Two extension springs of a crimping applicator's strip feed need a hooking point on the left side of a swinging lever, a flat steel face 15 mm deep from front to back. Both hooks sit 39.5 mm below the lever's pivot: the lever spring, of 0.9 mm wire, 2.5 mm in front of the lever's front face, pulling to the left with up to 16 N, and the pawl spring, of 0.6 mm wire, 7 mm in front of it, pulling mainly downward with up to 8 N. The lever swings 13.7° once a second on a dry bench, and 1,000 pieces are needed each year.

Both hooks lie in front of the lever, so the part is a flat tab that reaches forward from its side. It measures 24.5 × 8.5 mm and is laser-cut from 2 mm DC01; with no bends, the cut is the whole shape.

Two 2.5 mm holes take the hooks. The nearer one ends 1.25 mm in front of the lever, so the 0.9 mm wire has room behind the plate.

Two M3 screws, 6.5 mm apart, hold the tab and stop it turning under the downward pull. The lever spring tries to peel it off the face. At the front screw hole, 6.5 mm from that hook, this gives 16 × 6.5 / (5.1 × 2² / 6) = 31 MPa, which plain mild sheet carries easily. Tumbling takes the burrs off the hook holes, and the plate is blackened.

CAD program (build123d, mm):

```python
"""Spring anchor, drawn lying flat.

x runs to the back, with the lever's front face at x = 29; y runs up from the
height of the lever's pivot; the face at z = 2 lies against the lever.
"""

from build123d import *

UP = (0, 0, 1)
CLEAR = {3: 3.4, 4: 4.5, 5: 5.5, 6: 6.6}
PLATE_T = 2  # thickness
ANCHOR_Z, HOOK_Y, HOOK_Z, HOOK_D = -39, (26.5, 22), -39.5, 2.5
ANCHOR = [(19, -42.5, 1), (43.5, -42.5, 1), (43.5, -34, 1), (19, -34, 1)]
ANCHOR_SCREWS = [(33, ANCHOR_Z), (39.5, ANCHOR_Z)]


def outline(points):
    """A polygon; the third number of a corner is its radius."""
    with BuildSketch() as sketch:
        Polygon(*[p[:2] for p in points], align=None)
        for x, y, radius in (p for p in points if len(p) == 3):
            fillet(sketch.vertices().sort_by_distance((x, y))[0], radius)
    return sketch.sketch


points = ANCHOR
screws = ANCHOR_SCREWS
hooks = [(y, HOOK_Z) for y in HOOK_Y]

with BuildPart() as part:
    extrude(outline(points), PLATE_T, dir=UP)
    for place, d in [(p, CLEAR[3]) for p in screws] + [(p, HOOK_D) for p in hooks]:
        with Locations(place):
            Hole(d / 2)

result = part.part
```
